This is the body of a flooded tow fish, 40 a year, and it should supply about 4 kg of the fish's weight in sea water. Measured from its aft end, a 6 mm stainless rail stands along the top from 395 to 865 mm, with 12 mm long, 0.7 mm high tenons at 462 and 798 mm; it brings in snatches of 1,200 N. Three fins at 0, 120 and 240°, all angles being counted from the top toward starboard, are each held by M4 screws at 54, 128 and 202 mm, 10.5 mm either side of the fin's plane. Nose and tail plug 30 mm into the ends, with three screws each, 5 mm from the end at 90, 210 and 330°: M3 countersunk in front, M4 aft. Clamps slide on over the front; they are bored 0.4 mm over the bare pipe of their lot, which makes 73.4 mm on a pipe of nominal size. A cable plug with a 22 mm sleeve must pass through from upper starboard to the underside, near 600 mm.

The weight wanted in water can be the structure itself. A 2½ inch 316 pipe, 73 mm outside with a 2.1 mm wall and 1,260 mm long, weighs 4.6 kg, or 4.0 kg in sea water, and the clamps slide over it. It is sawn to length, its openings are milled and its holes drilled in an indexing jig. The bore stays as delivered, since the plugs can be turned to suit.

The cable enters by a 29 mm hole and leaves by a 75 × 32 mm slot, both with room for rubber edging round the 22 mm sleeve. A weld round the rail seals the tenons' 0.9 mm pockets, which leave 1.2 mm of wall. The fin screws cross the round wall aslant, so their holes are 5.5 mm. The front holes are countersunk to 6.3 mm, which keeps the heads out of the clamps' way. Two 6 mm vents on top let the air out as the hull floods.

CAD program (build123d, mm):

```python
"""Hull tube."""

import math
from build123d import *

HULL_D, HULL_L = 73, 1260
HULL_WALL = 2.1  # schedule 5S
HULL_R, HULL_BORE = HULL_D / 2, HULL_D - 2 * HULL_WALL
ENTRY_X, ENTRY_ROLL = 618, 45  # cable entry; a roll is measured from the top toward -y
ENTRY_D = 29
EXIT_X, EXIT_L = 567, 75  # cable exit underneath
EXIT_W, EXIT_ROLL = 32, 186  # it reaches further round the side that lies opposite the entry
VENT_D, VENT_XS = 6, (270, 1222)  # on top: they let the air out as the hull floods
CLEAR = {2.5: 2.7, 3: 3.4, 4: 4.5, 6: 6.6}  # clearance holes
CAP_SCREW_X, CAP_SCREW_ROLLS = 5, (90, 210, 330)  # from the tube's ends; drawn up in turn to 0.3 N m, the three screws centre the spigot
COUNTERSINK_D, COUNTERSINK_HOLE = 6.3, 3.6  # their seats in the hull: ISO 15065, on a coarse hole of ISO 273
FIN_ROLLS = (0, 120, 240)
STRIP_X = 128
STRIP_SCREW_XS, STRIP_SCREW_Y = (-74, 0, 74), 10.5
WALL_HOLE, WALL_HOLE_ROLL = 5.5, math.degrees(math.asin(STRIP_SCREW_Y / (HULL_R - HULL_WALL / 2)))  # square to the hull's wall; the screw passes it aslant
RAIL_X = 630
RAIL_T = 6
TENON_XS = (-168, 168)
TENON_L = 12
TENON_H = 0.7
TENON_SLOT_L, TENON_SLOT_W, TENON_SLOT_DEPTH = TENON_L + RAIL_T, RAIL_T + 0.4, TENON_H + 0.2  # 1.2 of wall stays under them, and the weld closes them
FROM_BASE = (Align.CENTER, Align.CENTER, Align.MIN)
FROM_TOP = (Align.CENTER, Align.CENTER, Align.MAX)


def radial(x, roll, r):
    """A place on the round of a piece that lies along x, with its z pointing outward."""
    return Rot(roll, 0, 0) * Pos(x, 0, r)


def half_section(*points):
    """The sketch (x, radius) of a piece that is revolved about x."""
    with BuildSketch(mode=Mode.PRIVATE) as section:
        Polygon(*points, align=None)
    return section.sketch


WALL_HOLES = [(STRIP_X + x, roll + side * WALL_HOLE_ROLL) for roll in FIN_ROLLS for side in (1, -1) for x in STRIP_SCREW_XS]

with BuildPart() as tube:
    revolve(half_section((0, HULL_BORE / 2), (HULL_L, HULL_BORE / 2), (HULL_L, HULL_R), (0, HULL_R)), Axis.X)
    with BuildSketch(Plane(radial(EXIT_X, EXIT_ROLL, 0))):
        SlotOverall(EXIT_L, EXIT_W)
    extrude(amount=HULL_D, mode=Mode.SUBTRACT)
    with BuildSketch(Plane.XY.offset(HULL_R - TENON_SLOT_DEPTH)):
        with Locations([(RAIL_X + x, 0) for x in TENON_XS]):
            SlotOverall(TENON_SLOT_L, TENON_SLOT_W)
    extrude(amount=HULL_D, mode=Mode.SUBTRACT)
    holes = [(radial(ENTRY_X, ENTRY_ROLL, 0), ENTRY_D)]
    holes += [(radial(x, 0, 0), VENT_D) for x in VENT_XS]
    holes += [(radial(CAP_SCREW_X, roll, 0), CLEAR[4]) for roll in CAP_SCREW_ROLLS]
    holes += [(radial(HULL_L - CAP_SCREW_X, roll, 0), COUNTERSINK_HOLE) for roll in CAP_SCREW_ROLLS]
    holes += [(radial(x, roll, 0), WALL_HOLE) for x, roll in WALL_HOLES]
    for d in sorted({d for _, d in holes}):
        with Locations([place for place, size in holes if size == d]):
            Cylinder(d / 2, HULL_D, align=FROM_BASE, mode=Mode.SUBTRACT)
    with Locations([radial(HULL_L - CAP_SCREW_X, roll, HULL_R + 1) for roll in CAP_SCREW_ROLLS]):
        Cone(0, COUNTERSINK_D / 2 + 1, COUNTERSINK_D / 2 + 1, align=FROM_TOP, mode=Mode.SUBTRACT)

result = tube.part
```
